- Holds the root joint of a robotic thumb in front of the palm.
- Datum: the joint's upright axis; height from the thumb's lower face.
- The palm's front face is 14 mm behind the axis. It has holes for M3 screws at height 15, one 3.5 outward and one 12 inward of the axis.
- The joint is clamped by an M3 screw along the axis. Its stack of bearings ends at height 7.3, where this part must bear on it.
- The thumb turns below that height and needs everything under it free.
- The air muscle pulls the joint sideways, parallel to the palm, with up to 44 N at height 2.
- Indoor use. Ten a year.

The part joins two faces at right angles, the palm and the top of the bearing stack, so one bent piece of sheet does it. At ten a year I laser-cut it from stainless steel 304, 1.2 mm thick, and bend it once.

The flange lies flat on the stack, from height 7.3 to 8.5, and leaves all the space below to the thumb. It is 12 mm wide at the bend and narrows to a 5.5 mm radius round the joint's screw. The pull acts in the flange's plane: 44 x 14 = 616 N mm on 28.8 mm³ is 21 MPa. It also acts 5.9 mm below the flange and twists it, with about 45 MPa of shear. The steel bears both.

The base rises from the bend to both palm screws. One is 12 mm inward, beyond the bend's end, so the base has a side lobe there, with a small inside radius where it meets the bend.

CAD program (build123d, mm):

```python
"""Thumb root bracket. x = 0 is the palm's front face, and the joint's axis stands at x = 14, y = 0; y points outward, and z is the height from the thumb's lower face."""

import math
from collections import namedtuple
from build123d import *

M2 = 2
M25 = 2.5
M3 = 3
CLEAR = {M2: 2.2, M25: 2.7, M3: 3.2}
PLATE = 4  # segments, links, palm and panels
SHEET = 1.2
Digit = namedtuple("Digit", "x y z fan flex")
Linkage = namedtuple("Linkage", "first second third pull back ground apex coupler lug heel tie guard boss side opens closes stop")
THUMB_AT = Digit(-52, 18, 46.5, -90, 79)  # root pivot
THUMB = Linkage(first=26.5, second=22, third=26.5, pull=(7, 4.5), back=(0.5, -10), ground=(-25, 12), apex=(7, 0),
                coupler=48.5, lug=(4, 7), heel=(-3, -7.5), tie=15, guard=(-8, 12.5), boss=0, side=-1, opens=47, closes=91.8, stop=-40)
THUMB_SCREW_U, THUMB_SCREW_W, THUMB_BASE_R, THUMB_BEND = 15, (3.5, -12), 4, (-5, 7)
THUMB_SEAT_R = 5.5
SLEEVE_FLANGE = 0.5


def belt(circles):
    """The outline that runs anticlockwise round circles (x, y, r); r < 0 is a hollow, r = 0 a corner."""
    runs = []
    for (xa, ya, ra), (xb, yb, rb) in zip(circles, [*circles[1:], circles[0]]):
        out = math.atan2(yb - ya, xb - xa) - math.acos((ra - rb) / math.hypot(xb - xa, yb - ya))
        runs.append(((xa + ra * math.cos(out), ya + ra * math.sin(out)), (xb + rb * math.cos(out), yb + rb * math.sin(out))))
    with BuildSketch(mode=Mode.PRIVATE) as sketch:
        with BuildLine():
            for (a, b), (c, _), (_, _, r) in zip(runs, [*runs[1:], runs[0]], [*circles[1:], circles[0]]):
                Line(a, b)
                if r:
                    TangentArc(b, c, tangent=Vector(b) - Vector(a))
        make_face()
    return sketch.sketch


def far_side(g):
    """Height of the second segment's far face, and of the bracket flanges beside it."""
    return 2 * PLATE + SLEEVE_FLANGE + g.boss


Bracket = namedtuple("Bracket", "face way top span base screws flange eye eye_d t", defaults=[SHEET])


def thumb_bracket(face, way, flange, eye, eye_d):
    (outer, inner), u, r = THUMB_SCREW_W, THUMB_SCREW_U, THUMB_BASE_R
    base = [(THUMB_BEND[1] - r, u, r), (inner, u, r), (THUMB_BEND[0] - 0.6, u - r - 0.6, -0.6)]
    return Bracket(face, way, far_side(THUMB), THUMB_BEND, base, [(outer, u), (inner, u)], flange, eye, eye_d)


THUMB_SEAT = (THUMB_AT.y - PLATE, 0)
THUMB_ROOT_BRACKET = thumb_bracket(PLATE - THUMB_AT.y, 1, [(*THUMB_SEAT, THUMB_SEAT_R)], THUMB_SEAT, CLEAR[M3])


def bracket_leaves(b):
    """The flange's and the base's outline with their holes, each starting at the bend."""
    (low, high), start = b.span, b.top + b.t
    with BuildSketch(mode=Mode.PRIVATE) as flange:
        add(belt([(2 * b.t, low, 0), *b.flange, (2 * b.t, high, 0)]))
        with Locations(b.eye):
            Circle(b.eye_d / 2, mode=Mode.SUBTRACT)
    with BuildSketch(mode=Mode.PRIVATE) as base:
        add(belt([(high, start, 0), *b.base, (low, start, 0)]))
        with Locations(*b.screws):
            Circle(CLEAR[M3] / 2, mode=Mode.SUBTRACT)
    return flange.sketch, base.sketch


b = THUMB_ROOT_BRACKET

flange, base = bracket_leaves(b)
with BuildPart() as piece:
    extrude(Pos(0, 0, b.top) * flange, b.t, dir=(0, 0, -1))
    extrude(Plane.YZ * base, b.t, dir=(1, 0, 0))
    with BuildSketch(Plane.XZ.offset(-b.span[1])):
        with Locations((2 * b.t, b.top + b.t)):
            Circle(2 * b.t)
            Circle(b.t, mode=Mode.SUBTRACT)
            Rectangle(2 * b.t, 2 * b.t, align=Align.MAX, mode=Mode.INTERSECT)
    extrude(amount=b.span[1] - b.span[0])
    if b.way < 0:
        mirror(about=Plane.YZ, mode=Mode.REPLACE)

result = piece.part
```
